Design the insulating shaft that swings all three contact arms of a 480 V breaker together. Sizes in mm from the middle of its axis, contacts closed: x along it, y toward the contacts, z toward the operator.

- Bearings: bore 15.2, centred at x ±22.25, in tapered walls 3.6 wide at the axis and 3.9 at the foot of the bore.
- Arms, 2 thick, at x -30, 0 and 30; each turns on a 3 mm pin, 10 long, at y 12, z 0.
- Arm springs: 5.5 outside, on y 0; with the contacts open they are 10 long, ending at z 7.5. The arms can lift by 12.5° in the bar, which brings their tails down to z 3.6.
- Two drive links, 1.5 thick, hold the middle pin at x ±3.2 to ±4.7.
- The bar opens until its y stands at 25° to the floor, and must then stop on that floor, 10 below its axis. Closed, it dips 1.7° the other way, so it travels 26.7°.
- If a contact welds, two steel toes, 2 wide at x ±17.2, press down at y -14, z 6.4, with 1.4 kN together. One outer arm may take it all.
- Side walls at x ±41.7, level with the axis. Arcs burn close by.
- 20,000 a year.

The hard case is the weld: 1.4 kN × 14 mm is about 20 N m, all of which may pass one bearing. A 15 mm round journal then sees 16 × 20,000 / (π × 15³) = 30 MPa in shear. I choose compression-moulded SMC, an insulator whose long glass fibres suit this twisting load.

The bar is 82 long, 0.7 mm clear of each wall. Three forks reach 11 mm past the pins, with 2.2 mm slots for the arms; the middle one has two more for the links. A 6.1 mm pocket at each arm seats its spring at z -2.5.

Two lugs, 10 wide, stand under the toes. Their undersides are shaped as soles that land flat on the floor when the bar stands at 25° to it. The lugs reach x ±20.25, and their back corners, at y -16, then lie 16 × sin 25° = 6.8 mm below the axis, where the tapered bearing walls stand at x ±20.32. That leaves 0.07 mm a side, too little between two mouldings: as drawn, the bar may bind. Both lugs must move in by 0.3 mm, to end at x ±19.95, which leaves 0.37 mm; the toes, out to x ±18.2, still land on them.

The mould parts on the axis, so the forks and lugs taper away from it. The 3 mm pin holes run across that draw; they are drilled in line from both ends afterwards.

The model, in build123d:

```python
"""Crossbar."""

from math import acos, asin, atan2, cos, degrees, dist, radians, sin
from build123d import *

THIN = 1.5
DECK = 3
DRAFT = 1
RIB_R = 1
PLAY = 0.2
BREAKER_POLE = 30
PHASES = [k * BREAKER_POLE for k in (-1, 0, 1)]
BREAKER_FLOOR = 10
BAY_W = 41.5
CROSSBAR_AT, CROSSBAR_D, CROSSBAR_L, CROSSBAR_SWING = (-4, 20), 15, 82, 25  # pivots are given as y and z
ARM_PIVOT = 12
ARM_BOSS = 4
ARM_SPRING_SEAT = -2.5
ARM_SPRING_D = 5.5
LINK_L = 16.2
LINK_W = 7.5
LINK_PIN = 3
LINK_PLAY = 0.1
LEVER_EYE = (0, 51)
LEVER_STOP = (6.5, 45.5)
LEVER_T = 3
LINK_XS = [LEVER_T / 2 + LINK_PLAY + k * (THIN + LINK_PLAY) for k in (0, 1)]  # inner faces of the upper and the lower links
FORK_W, FORK_REACH, FORK_SOLE, ARM_SLOT = 20, 11, 6.5, 2.2  # each arm lies on its fork's floor, so far beyond its pin
ARM_TAIL_FLOOR = 3
YOKE_AT = (0, 35)
YOKE_TOE, TOE_R, KICK_ANGLE = (-18.5, -4), 2, 7  # so far past the middle toward off, the yoke's toes meet a crossbar that is still closed
KICK_LUG_W, KICK_LUG_YS = 10, (-16, -12.5)


def polar(radius, angle, centre=(0, 0)):
    return centre[0] + radius * cos(radians(angle)), centre[1] + radius * sin(radians(angle))


def swung(point, angle, centre=(0, 0)):
    """Where a point of a lever lies when the lever, pivoted at centre, is turned by angle."""
    return polar(point[1], angle + 90, polar(point[0], angle, centre))


def bearing(start, end):
    return degrees(atan2(end[1] - start[1], end[0] - start[0]))


def knee(start, first, end, second):
    """Where two links of these lengths meet, to the right of the line from start to end."""
    span = dist(start, end)
    return polar(first, bearing(start, end) - degrees(acos((first**2 + span**2 - second**2) / (2 * first * span))), start)


def outline(corners):
    """A polygon; a third number at a corner is its radius."""
    with BuildSketch() as sketch:
        Polygon(*[c[:2] for c in corners], align=None)
        for corner in corners:
            if len(corner) > 2 and corner[2]:
                fillet(sketch.vertices().sort_by_distance((*corner[:2], 0))[0], corner[2])
    return sketch.sketch


def rects(width, height, at=((0, 0),), r=0):
    with BuildSketch() as sketch:
        with Locations(*at):
            RectangleRounded(width, height, r) if r else Rectangle(width, height)
    return sketch.sketch


def field(xs, ys, r=0):
    """A rectangle between two x and two y."""
    return rects(abs(xs[1] - xs[0]), abs(ys[1] - ys[0]), [(sum(xs) / 2, sum(ys) / 2)], r)


def circles(d, at=((0, 0),)):
    with BuildSketch() as sketch:
        with Locations(*at):
            Circle(d / 2)
    return sketch.sketch


def pad(sketch, span, plane=Plane.XY, draft=0, mode=Mode.ADD):
    """Extrudes a sketch between two heights over a plane; with draft it narrows toward the second."""
    height = span[1] - span[0]
    solids = extrude(sketch, amount=abs(height), dir=(0, 0, 1), mode=Mode.PRIVATE).solids()
    if draft:
        solids = [solid.draft(solid.faces().filter_by(Plane.XY, reverse=True), Plane.XY, draft) for solid in solids]
    place = plane.offset(span[0]).location
    add([place * (solid if height > 0 else solid.mirror(Plane.XY)) for solid in solids], mode=mode)


def cut(sketch, span, plane=Plane.XY, draft=0):
    pad(sketch, span, plane, draft, Mode.SUBTRACT)


def pad_x(sketch, span, draft=0, mode=Mode.ADD):
    """A sketch in y and z, extruded along x."""
    pad(sketch, span, Plane.YZ, draft, mode)


def cut_x(sketch, span, draft=0):
    pad_x(sketch, span, draft, Mode.SUBTRACT)


def parted_round(d, span):
    """A round bar along x that is moulded with the parting on z = 0; its ends have draft."""
    with BuildPart() as bar:
        for s in (-1, 1):
            pad(field(span, (-d, d)), (0, s * d), draft=DRAFT)
        pad_x(circles(d), span, mode=Mode.INTERSECT)
    add(bar.part)


KNEE_ON = polar(LINK_L, bearing(LEVER_EYE, LEVER_STOP) - degrees(asin((LINK_W + LINK_PIN) / 2 / dist(LEVER_EYE, LEVER_STOP))), LEVER_EYE)
CROSSBAR_ON = bearing(CROSSBAR_AT, knee(CROSSBAR_AT, ARM_PIVOT, KNEE_ON, LINK_L))
TOE_KICK = swung(YOKE_TOE, KICK_ANGLE, YOKE_AT)
KICK_LUG_H = dist(CROSSBAR_AT, TOE_KICK) * sin(radians(bearing(CROSSBAR_AT, TOE_KICK) - CROSSBAR_ON)) - TOE_R


def fork_slots(more=0):
    """The plan of the slots for the three arms, and for the lower links beside the middle one."""
    end = ARM_PIVOT + FORK_REACH + 1
    with BuildSketch() as plan:
        for x in PHASES:
            add(field((x - ARM_SLOT / 2 - more, x + ARM_SLOT / 2 + more), (ARM_PIVOT - 6.5 - more, end)))
        for s in (-1, 1):
            add(field((s * (LINK_XS[1] - LINK_PLAY - more), s * (LINK_XS[1] + THIN + PLAY + more)), (ARM_PIVOT - 6.5 - more, end)))
    return plan.sketch


def crossbar_pressing():
    """Each pole has a fork for its arm and a pocket for the arm's spring. It bears the 20 N m that 150 N on the handle put on a welded contact."""
    (back, crest), inner, outer, r = KICK_LUG_YS, BAY_W / 2 - 0.5, BAY_W / 2 + DECK + 0.7, CROSSBAR_D / 2
    toe, sole = [swung((y, BREAKER_FLOOR - CROSSBAR_AT[1]), -CROSSBAR_SWING) for y in (-14, -5)]
    links = LINK_XS[1] + THIN + 2 * PLAY  # the lower links lean back over the open bar
    with BuildPart() as lugs:  # the yoke's toes force the contacts open by these, and their soles stop the open bar on the floor
        for end, edge in ((KICK_LUG_H, inner), (sole[1], inner - RIB_R)):  # the soles keep off the roots of the bay's walls
            for s in (-1, 1):
                pad(field((s * (inner - KICK_LUG_W), s * edge), (back, 0)), (0, end), draft=DRAFT)
        side = outline([(0, 5), (crest + 2, 5, 2), (crest, KICK_LUG_H, 1), (toe[0], KICK_LUG_H), toe, sole, (0, sole[1])])
        pad_x(side, (-BAY_W, BAY_W), mode=Mode.INTERSECT)
    with BuildPart() as bar:
        parted_round(CROSSBAR_D, (-CROSSBAR_L / 2, CROSSBAR_L / 2))
        for span in ((1 - CROSSBAR_L / 2, -outer), (-FORK_W / 2, FORK_W / 2), (outer, CROSSBAR_L / 2 - 1)):
            for end in (FORK_SOLE, -FORK_SOLE):
                pad(field(span, (0, ARM_PIVOT + FORK_REACH)), (0, end), draft=DRAFT)
        cut(fork_slots(), (-ARM_BOSS, r), draft=-0.5)
        cut(rects(ARM_SLOT + PLAY, CROSSBAR_D, [(x, 0) for x in PHASES]) + field((-links, links), (r / 3, r)), (ARM_TAIL_FLOOR, r), draft=-0.5)
        cut(circles(ARM_SPRING_D + 0.6, [(x, 0) for x in PHASES]), (r, ARM_SPRING_SEAT), draft=DRAFT)
        add(lugs.part)
    return bar.part


with BuildPart() as bar:
    add(crossbar_pressing())
    cut_x(circles(LINK_PIN, [(ARM_PIVOT, 0)]), (-CROSSBAR_L / 2, CROSSBAR_L / 2))

result = bar.part
```
